Where a robot's forearm tube meets its elbow hub, sideways swinging loads the joint with up to 600 N m about the upright hub axis. A brace is wanted on each side, 200 a year in all. The hub is 180 mm in diameter. The tube runs out from it, 100 mm wide and 80 mm high, so its side faces lie 50 mm from the middle line through the hub's axis. The brace should not stand out past the hub's own width, 90 mm from that line, because the arm folds close to other parts.

The load lies in the horizontal plane, so the brace is a flat gusset lying in that plane at the tube's mid-height. It is laser-cut from 8 mm S235 and welded to both neighbours.

One edge follows the hub's 90 mm radius, so it fits without grinding. The straight edge lies on the tube's side for 175 mm, ending 250 mm from the hub's axis. At the hub the gusset stands out to 86 mm from the middle line, inside the 90 mm allowed.

The tube alone would see 600,000 / 48,300 = 12 N/mm² sideways, so strength is no worry. The rib is there to widen the joint: it spreads the load over more of the hub's wall and moves the end of the weld to where the moment is smaller.

The outer end is 4 mm wide instead of a sharp point, so it does not burn away in welding.

The model, in CadQuery:

```python
"""Forearm rib."""

import cadquery as cq

RIB_TIP = 4
HUB_D = 180
FORE_W = 100
FORE_RIB_T, FORE_RIB_L, FORE_RIB_ROOT = 8, 250, (36, 86)

root_x, root_y = FORE_RIB_ROOT
hub = cq.Workplane("XY").circle(HUB_D / 2).extrude(FORE_RIB_T, both=True)
rib = (
    cq.Workplane("XY")
    .polyline([
        (-FORE_RIB_L, FORE_W / 2),
        (-root_x, FORE_W / 2),
        (-root_x, root_y),
        (-FORE_RIB_L, FORE_W / 2 + RIB_TIP),
    ])
    .close()
    .extrude(FORE_RIB_T / 2, both=True)
    .cut(hub)
)

result = rib
```
